A ball screw in a small linear slide needs its fixed support: two angular contact bearings, 19 mm outside and 12 mm wide together, on an axis 25 mm above an 80 mm wide base. With x from the base's motor end, the bearings fill x = 27.5 to 39.5, a 20 mm coupling ends at 23.5, a locknut up to 16.5 mm across runs from 22.5 to the bearings and is locked by a key from above at 24.75, and a 30 x 23 x 3 mm retainer clamps the outer rings from the tail side with M3 screws on 21 mm across by 14 mm high. M4 threads lie under the base's top at x = 23.5 and 35.5, ±25 mm across, 3 mm dowels stand 4 mm out of it at x = 29.5, ±32.5 mm across, thrust reaches 1.8 kN either way and 3 kN toward the motor in an overrun, loads on the table pass 40 mm above the base, and 1,500 a year are wanted.

Thrust 25 mm above the base tries to tip this block, so it gets a wide, long foot under a narrow upright. The foot is 23 x 80 x 14 mm. When 3 kN tips it about its edge, the far M4 screws take about 2 kN each, or 220 MPa.

It is milled from 6061 bar. The upright is 15 mm thick and 33 mm wide, and its top is 2 mm below the table. In front of it a 44 mm scoop clears the coupling and leaves a 2.5 mm gap where the key reaches the locknut.

Both bearings share one 19.01 mm seat, so their rings slide together and keep the preload. The seat ends on a lip 1.5 mm thick with a 17 mm bore for the locknut; at 3 kN the lip shears at about 34 MPa. The retainer lies in a recess whose floor is 0.25 mm below the outer ring's face, so it clamps the ring and never the block. Seat and lip come from one set-up, placed from the finished underside.

The model, in CadQuery:

```python
"""Bearing block. Origin: the middle of the foot's lower edge toward the motor."""

from math import radians, tan
import cadquery as cq

WIDTH = 80
AXIS_Z = 45
EDGE = 0.3  # broken edges and the mouths of small holes
CORNER_R = 0.6
PITCH = {1.6: 0.35, 2: 0.4, 3: 0.5, 4: 0.7, 5: 0.8, 6: 1.0}  # ISO metric coarse
CLEARANCE = {3: 3.4, 4: 4.5, 5: 5.5}
DRILL_POINT = 140
DOWEL_D = 3
DOWEL_Y = 32.5
DOWEL_SLIP_D = DOWEL_D + 0.04
DOWEL_DRILL = 2.8
DOWEL_RUN_ON = 0.7
DOWEL_SLIPPED = 4.5
BASE_H = 20
B79M8 = (8, 19, 6, 12.4, 3.2)  # fixed end: 45 degree angular contact, a matched pair face to face
PAIR_SEAT_D, PAIR_W = B79M8[1] + 0.01, 2 * B79M8[2]  # H7: the outer rings slide together, which sets the pair's preload
BLOCK_X, BLOCK_L, FOOT_H = 18, 23, 14
UPRIGHT_L, UPRIGHT_W, BLOCK_H, UPRIGHT_R, FOOT_R = 15, 33, 38, 3, 2
SCOOP_D = 44  # round the coupling, in front of the upright
BLOCK_SCREW_PITCH = 12
BLOCK_THREAD = 4
BLOCK_CBORE_D = 8
BLOCK_CBORE_DEPTH = 4.7
LIP_D, LIP_T = 17, 1.5  # the outer rings are clamped between this lip and the retainer
RETAINER_SIZE = (30, 23)
RETAINER_R = 4.5
RETAINER_HOLES = (21, 14)
RETAINER_THREAD = 3
RETAINER_TAPPED = 8
RETAINER_PLAY, RETAINER_GAP = 0.2, 0.25  # round it, and under it: the narrowest pair is still clamped
BLOCK_END = BLOCK_X + BLOCK_L
PAIR_X = BLOCK_END - UPRIGHT_L + LIP_T
SHOULDER_X = PAIR_X + PAIR_W
PAIR_DEPTH, RETAINER_DEPTH = BLOCK_END - PAIR_X, BLOCK_END - SHOULDER_X + RETAINER_GAP
BLOCK_DOWEL_X = BLOCK_X + BLOCK_L / 2
BLOCK_SCREW_XS = (BLOCK_DOWEL_X - BLOCK_SCREW_PITCH / 2, BLOCK_DOWEL_X + BLOCK_SCREW_PITCH / 2)
RAIL_Y = 25


def turned(outline):
    """A solid of revolution about z from (radius, z) points."""
    return cq.Workplane("XZ").polyline(outline).close().revolve(360, (0, 0), (0, 1)).val()


def symmetric(half):
    """A whole outline from its half at positive x."""
    return [*half, *((-x, y) for x, y in reversed(half))]


def tap_drill(size):
    return round(size - PITCH[size], 1)


def drill_tip(d):
    return d / 2 / tan(radians(DRILL_POINT / 2))


def drilled_depth(size, tapped):
    return tapped + 3 * PITCH[size]


def plain_hole(d, depth, mouth=EDGE):
    """What a hole takes away, from z = 0 down, with its chamfer."""
    return turned([(0, 0), (d / 2 + mouth, 0), (d / 2, -mouth), (d / 2, -depth), (0, -depth)])


def blind_hole(d, depth, drill, drilled):
    """A tapped or reamed hole, and the drilled one that runs on below it."""
    return turned([(0, 0), (d / 2 + EDGE, 0), (d / 2, -EDGE), (d / 2, -depth), (drill / 2, -depth), (drill / 2, -drilled), (0, -drilled - drill_tip(drill))])


def tapped_hole(size, depth):
    return blind_hole(size, depth, tap_drill(size), drilled_depth(size, depth))


def dowel_hole(d, depth, run_on=DOWEL_RUN_ON):
    return blind_hole(d, depth, DOWEL_DRILL, depth + run_on)


def counterbored_hole(d, depth, cbore_d, cbore_depth):
    return turned([(0, 0), (cbore_d / 2 + EDGE, 0), (cbore_d / 2, -EDGE), (cbore_d / 2, -cbore_depth), (d / 2, -cbore_depth), (d / 2, -depth), (0, -depth)])


def facing(x, way):
    """The workplane across the stage at x that looks along way (1 or -1); its second coordinate is the height."""
    return cq.Workplane(cq.Plane((x, 0, 0), (0, way, 0), (way, 0, 0)))


def underside(z):
    return cq.Workplane(cq.Plane((0, 0, z), (1, 0, 0), (0, 0, -1)))


def retainer_outline(play=0):
    width, height = (size + 2 * play for size in RETAINER_SIZE)
    return cq.Sketch().rect(width, height).vertices().fillet(RETAINER_R + play)


axis_z, front = AXIS_Z - BASE_H, BLOCK_L - UPRIGHT_L
block = (
    cq.Workplane("YZ")
    .polyline(symmetric([(WIDTH / 2, 0), (WIDTH / 2, FOOT_H), (UPRIGHT_W / 2, FOOT_H), (UPRIGHT_W / 2, BLOCK_H)]))
    .close()
    .extrude(BLOCK_L)
)
block = block.edges("|X").edges(">>Z[1]").edges("not(<Y or >Y)").fillet(FOOT_R)
block = block.edges("|X and >Z").fillet(UPRIGHT_R)
block = block.edges("|Z and (<Y or >Y)").fillet(CORNER_R)

block = block.copyWorkplane(facing(0, -1)).center(0, axis_z).hole(SCOOP_D, front)
block = (
    block.copyWorkplane(facing(front, -1))
    .center(0, axis_z)
    .cutEach(lambda loc: plain_hole(LIP_D, UPRIGHT_L).moved(loc), True)
)
block = (
    block.copyWorkplane(facing(BLOCK_L, 1))
    .center(0, axis_z)
    .placeSketch(retainer_outline(RETAINER_PLAY))
    .cutBlind(-RETAINER_DEPTH)
)
# One seat for both 79M8 bearings
block = (
    block.copyWorkplane(facing(BLOCK_L - RETAINER_DEPTH, 1))
    .center(0, axis_z)
    .cutEach(lambda loc: plain_hole(PAIR_SEAT_D, PAIR_DEPTH - RETAINER_DEPTH).moved(loc), True)
)
block = (
    block.copyWorkplane(facing(BLOCK_L - RETAINER_DEPTH, 1))
    .center(0, axis_z)
    .rarray(*RETAINER_HOLES, 2, 2)
    .cutEach(lambda loc: tapped_hole(RETAINER_THREAD, RETAINER_TAPPED).moved(loc), True)
)
block = (
    block.copyWorkplane(cq.Workplane("XY", origin=(0, 0, FOOT_H)))
    .pushPoints([(x - BLOCK_X, side * RAIL_Y) for x in BLOCK_SCREW_XS for side in (-1, 1)])
    .cutEach(
        lambda loc: counterbored_hole(CLEARANCE[BLOCK_THREAD], FOOT_H, BLOCK_CBORE_D, BLOCK_CBORE_DEPTH).moved(loc),
        True,
    )
)
block = (
    block.copyWorkplane(underside(0))
    .pushPoints([(BLOCK_L / 2, DOWEL_Y), (BLOCK_L / 2, -DOWEL_Y)])
    .cutEach(lambda loc: dowel_hole(DOWEL_SLIP_D, DOWEL_SLIPPED).moved(loc), True)
)

result = block
```
